Two of these, face to face, form a bridge that swings about its middle and closes on a fixed copper tongue at each end. A pair carries 160 A.

Measured from the rotor's axis:
- Tongues are 3 mm thick, with square edges; their nearest corner is 18 mm away. The blades come at them sideways, at about 3.5 m/s.
- In OFF that corner lies 13.5 mm from the pair's centreline, and at least 8 mm must stay open.
- Steel arc plates stand 24.8 mm away.
- A spring clip, 14 mm long, squeezes the pair at its middle, with about 16 N at each tip. Off the tongues, the pair must not close up so far that it cannot ride on again.
- The rotor is moulded to suit, but the blade must not slide lengthwise in it.
- 320,000 a year.

The open gap sets the width: 13.5 − 8 = 5.5 mm allows 11, and I take 10, which leaves 8.5 mm. The ends are rounded to 24 mm radius, 0.8 mm short of the arc plates.

Copper 2.5 mm thick gives the pair 50 mm², or 3.2 A/mm². A notch, 3 × 1.2 mm, in the middle of one edge keys the blade to the rotor; there the density is 3.6 A/mm².

On the contact face two pips, 3 mm across and 1.3 high, stand 10 mm from the axis, outside the clip and inside the tongues. An open pair rests on them 2.6 mm apart, so it has to spread by only 0.4 mm. From 15 mm outwards both edges are bevelled at 25° over 2.3 mm. That opens the mouth to 2.6 + 2 × 1.07 = 4.7 mm for the 3 mm tongue.

At this number the blade is blanked, with the pips half-sheared in the same tool. The bevels are ground before silvering.

CAD program (FreeCAD, mm):

```python
"""Blade. Lies on z = 0 with its contact face up. An open pair rests on its pips, 0.4 closer than the tongue is thick."""

import math
import FreeCAD as App
import Part
from FreeCAD import Vector

BLADE_R, BLADE_W, BLADE_T, BEVEL_FROM, BEVEL_W, BEVEL_ANGLE = 24, 10, 2.5, 15, 2.3, 25
PIP_AT, PIP_D, PIP_H, KEY_W, KEY_DEEP = 10, 3, 1.3, 3, 1.2

edge, drop = BLADE_W / 2, BEVEL_W * math.tan(math.radians(BEVEL_ANGLE))
corner = math.sqrt(BLADE_R**2 - edge**2)

outline = Part.Wire([
    Part.Arc(Vector(corner, -edge, 0), Vector(BLADE_R, 0, 0), Vector(corner, edge, 0)).toShape(),
    Part.LineSegment(Vector(corner, edge, 0), Vector(-corner, edge, 0)).toShape(),
    Part.Arc(Vector(-corner, edge, 0), Vector(-BLADE_R, 0, 0), Vector(-corner, -edge, 0)).toShape(),
    Part.LineSegment(Vector(-corner, -edge, 0), Vector(corner, -edge, 0)).toShape(),
])
blade = Part.Face(outline).extrude(Vector(0, 0, BLADE_T))

cuts = [Part.makeBox(KEY_W, KEY_DEEP, BLADE_T, Vector(-KEY_W / 2, -edge, 0))]
for x in (-1, 1):  # lead-ins
    for y in (-1, 1):
        start = x * BEVEL_FROM
        triangle = Part.makePolygon([
            Vector(start, y * edge, BLADE_T),
            Vector(start, y * (edge - BEVEL_W), BLADE_T),
            Vector(start, y * edge, BLADE_T - drop),
            Vector(start, y * edge, BLADE_T),
        ])
        cuts.append(Part.Face(triangle).extrude(Vector(x * (BLADE_R - BEVEL_FROM), 0, 0)))

pips = []
for x in (-PIP_AT, PIP_AT):
    pips.append(Part.makeCylinder(PIP_D / 2, PIP_H, Vector(x, 0, BLADE_T)))
    cuts.append(Part.makeCylinder(PIP_D / 2, PIP_H, Vector(x, 0, 0)))

result = blade.cut(cuts).multiFuse(pips).removeSplitter()
Part.show(result)
```
